Inside a 102 mm bore, this carrier holds the electronics of an underwater vehicle on the tube's centre plane. Measured aft from the face of a camera mount, which takes two M3 screws 22 mm apart and 17 mm below the plane, the neighbours are as follows. A control board of 80 × 128 mm is centred at 152 mm on M3 posts 71 × 119 mm apart. A computer above and a modem below are centred at 40 mm, on M3 posts 34 × 34 and 54 × 38 mm apart (across × along). A metal bridge supports it from 159 mm on, with its top 3 mm below the plane and four M4 threads 24 × 46 mm apart, centred at 190 mm. Leads cross between the two sides near 76 mm. The hull's end cap begins at 238 mm. With the tube off, the front carries 2 N unsupported. Dry; 50 a year.

Boards on both faces and a mount at right angles suggest one bent sheet. I laser cut it from 3 mm 5052-H32, which bends without cracking at a 3 mm inside radius.

It is 220 mm long and 90 mm wide, so it ends 18 mm short of the end cap and its edges stay clear of the bore. The front is necked to 40 mm and turned down by 24 mm to meet the camera mount.

The posts and the mount's screws go into M3 threads cut in the sheet, six pitches deep, so there are no loose nuts. Four 4.5 mm holes take the screws into the bridge.

A 44 × 20 mm window lets the leads cross. With the tube off, about 158 mm stands free: 2 × 158³ / (3 × 70,000 × 202) = 0.2 mm of sag, slightly more with the window.

The part in build123d (millimetres):

```python
"""Tray. Its top lies on z = 0. y runs aft, and the camera mount's face is at y = -174."""

from build123d import *

CLEAR = {2: 2.4, 3: 3.4, 4: 4.5, 5: 5.5, 6: 6.6}
TRAY_T, TRAY_W, TRAY_NECK, TRAY_DROP, TRAY_BEND = 3, 90, 40, 24, 3
TRAY_FRONT, TRAY_REAR = -174, 46
TRAY_BOLTS, TRAY_BOLT_DROP, TRAY_SCREWS = (-11, 11), 17, (24, 46)  # for the camera's mount; pitch of the screws into the heat bridge
BOARD_Y = -22
BOARD_HOLES = (71, 119)
COMPUTER_Y, COMPUTER_HOLES = -134, (34, 34)
MODEM_Y, MODEM_HOLES = -134, (54, 38)
BRICK_Y = 16
DOWN = (Align.CENTER, Align.CENTER, Align.MAX)
CUT = Mode.SUBTRACT


def shape(points, plane=Plane.XY, soften=fillet):
    """A polygon; a third number rounds that corner."""
    if sum(a[0] * b[1] - a[1] * b[0] for a, b in zip(points, points[1:] + points[:1])) < 0:
        points = points[::-1]
    with BuildSketch(plane) as sketch:
        Polygon(*[p[:2] for p in points], align=None)
        for x, y, size in (p for p in points if len(p) > 2):
            soften(sketch.vertices().sort_by_distance((x, y, 0))[0], size)
    return sketch.sketch


def flipped(points):
    return [(-p[0], *p[1:]) for p in points]


def both_sides(points):
    return points + flipped(points)[::-1]


def corners(pitch, y=0):
    return [(sx * pitch[0] / 2, y + sy * pitch[1] / 2) for sy in (-1, 1) for sx in (-1, 1)]


def facing(point, z, x=None):
    return Location(Plane(origin=point, x_dir=x, z_dir=z))


def drill(places, d, depth, point=False):
    """Holes down each place's -z; a blind one ends in the drill's point."""
    with Locations(*places):
        Cylinder(d / 2, depth, align=DOWN, mode=CUT)
        if point:
            with Locations((0, 0, -depth)):
                Cone(0, d / 2, 0.3 * d, align=DOWN, mode=CUT)


TRAY_TAPS = corners(BOARD_HOLES, BOARD_Y) + corners(COMPUTER_HOLES, COMPUTER_Y) + corners(MODEM_HOLES, MODEM_Y)
TRAY_HOLES = corners(TRAY_SCREWS, BRICK_Y)
TRAY_PLAN = [(TRAY_NECK / 2, TRAY_FRONT), (TRAY_NECK / 2, TRAY_FRONT + 14, 4), (TRAY_W / 2, TRAY_FRONT + 14, 6), (TRAY_W / 2, TRAY_REAR, 4)]
TRAY_WINDOW = (0, -98, 44, 20)  # the leads cross to the other side here

outside = [(TRAY_FRONT, -TRAY_DROP), (TRAY_FRONT, 0, TRAY_BEND + TRAY_T), (TRAY_REAR, 0)]
inside = [(TRAY_REAR, -TRAY_T), (TRAY_FRONT + TRAY_T, -TRAY_T, TRAY_BEND), (TRAY_FRONT + TRAY_T, -TRAY_DROP)]
with BuildPart() as tray:
    extrude(shape(outside + inside, Plane.YZ), TRAY_W / 2, both=True)
    extrude(shape(both_sides(TRAY_PLAN)), -TRAY_DROP, mode=Mode.INTERSECT)
    with BuildSketch():
        with Locations(TRAY_WINDOW[:2]):
            RectangleRounded(*TRAY_WINDOW[2:], 6)
    extrude(amount=-TRAY_T, mode=CUT)
    drill([(*p, 0) for p in TRAY_TAPS], 3, TRAY_T)
    drill([(*p, 0) for p in TRAY_HOLES], CLEAR[4], TRAY_T)
    drill([facing((x, TRAY_FRONT, -TRAY_BOLT_DROP), (0, -1, 0)) for x in TRAY_BOLTS], 3, TRAY_T)

result = tray.part
```
